Worn treads on a robot's drive wheels must come off without disturbing the motor inside, so each tread needs a carrier of its own that leaves sideways. The motor housing is a cylinder of 105.9 mm diameter, reaching 59 mm inboard from its flat outer face; over the last 6 mm before that face its radius narrows by 1.5 mm. That face has six M4 threads on an 82 mm circle and a central boss of 46 mm diameter, 10 mm long. The tread is 38 mm wide and 120 mm in outside diameter, wants about 5 mm of thickness, and has its middle 35.5 mm inboard of the face. A skirt stands about 28 mm outside the face, and is taken off before a tread is changed. Peak torque is 9 N m and the worst wheel load 824 N, on dry indoor floors. Quantity: 400 a year.

A sleeve with an end web meets this: it slides over the housing and is held by the six screws. It is turned from aluminium 6061, with tread seat, bore and web cut in one chucking so that the tread runs true.

The bore is 106 mm, 0.1 mm over the housing, so the rim slides by hand and the housing still backs it under the 824 N. That lets the sleeve be only 2 mm thick, which puts its outside at 110 mm and leaves 5 mm for the tread. Two grooves, 4 mm wide and 0.6 mm deep, keep the tread from creeping sideways; 1.4 mm of wall remains under them.

The web is 3 mm thick. Peak torque puts 9 / 0.041 / 6 = 37 N on each screw. The 66 mm eye clears the boss and leaves 5.7 mm of metal inside the screw holes. Chamfers at the bore's mouth help it onto the housing.

The model, in FreeCAD:

```python
"""Wheel rim. z points outward along the axle: the housing's outer face lies at z = 75, and the tread's middle at z = 39.5."""

import FreeCAD as App
import Part
from FreeCAD import Vector

TRACK = 375
FLANGE_X = 148
WHEEL_RIM_D = 110
WHEEL_SEAT = 106
WHEEL_WEB = 3
WHEEL_EYE = 66
WHEEL_BOLT_R = 41
HUB_SPLIT = 20
HUB_FACE = 75
TYRE_KEY, TYRE_KEY_PITCH = (4, 0.6), 14
CLEAR = {2.5: 2.9, 3: 3.4, 4: 4.5, 5: 5.5, 6: 6.6}  # ISO 273, medium
SIDES = (1, -1)


def pierce(part, places, d, reach=9):
    """Holes through the piece that is being built."""
    return part.cut([Part.makeCylinder(d / 2, 2 * reach, p - Vector(0, 0, reach)) for p in places])


def profile(*corners):
    """A half section (radius, z) to revolve about z."""
    points = [Vector(r, 0, z) for r, z in corners]
    return Part.Face(Part.makePolygon(points + points[:1]))


WHEEL_SCREWS = [
    App.Rotation(Vector(0, 0, 1), turn).multVec(Vector(WHEEL_BOLT_R, 0, HUB_FACE + WHEEL_WEB))
    for turn in range(0, 360, 60)
]


def chamfered(*steps):
    """Corners (radius, z) of a turned outline; a third number chamfers that corner."""
    corners = []
    for k, (r, z, *size) in enumerate(steps):
        here = Vector(r, z, 0)
        cut = [here]
        if size:
            cut = []
            for n in (k - 1, k + 1):
                along = Vector(*steps[n % len(steps)][:2], 0) - here
                along.normalize()
                cut.append(here + along * size[0])
        corners += [(round(p.x, 3), round(p.y, 3)) for p in cut]
    return corners


WHEEL_FACE = HUB_FACE + WHEEL_WEB
WHEEL_OUTSIDE = chamfered((0, HUB_SPLIT), (WHEEL_RIM_D / 2, HUB_SPLIT, 0.3), (WHEEL_RIM_D / 2, WHEEL_FACE, 1), (0, WHEEL_FACE))[1:-1]
WHEEL_INSIDE = chamfered((WHEEL_RIM_D, HUB_SPLIT), (WHEEL_SEAT / 2, HUB_SPLIT, 0.5), (WHEEL_SEAT / 2, HUB_FACE, 0.8), (WHEEL_EYE / 2, HUB_FACE, 0.3), (WHEEL_EYE / 2, WHEEL_FACE))[1:]
TYRE_KEYS = [TRACK / 2 - FLANGE_X + (side * TYRE_KEY_PITCH - TYRE_KEY[0]) / 2 for side in SIDES]


def tyre_keys():
    wide, deep = TYRE_KEY
    return [ring(WHEEL_RIM_D - 2 * deep, WHEEL_RIM_D, wide).translated(Vector(0, 0, z)) for z in TYRE_KEYS]


def ring(bore, outside, high):
    return Part.makeCylinder(outside / 2, high).cut(Part.makeCylinder(bore / 2, high))


rim = profile(*WHEEL_OUTSIDE, *WHEEL_INSIDE[::-1]).revolve(Vector(0, 0, 0), Vector(0, 0, 1), 360)
rim = rim.cut(tyre_keys())
rim = pierce(rim, WHEEL_SCREWS, CLEAR[4])

result = rim.removeSplitter()
Part.show(result)
```
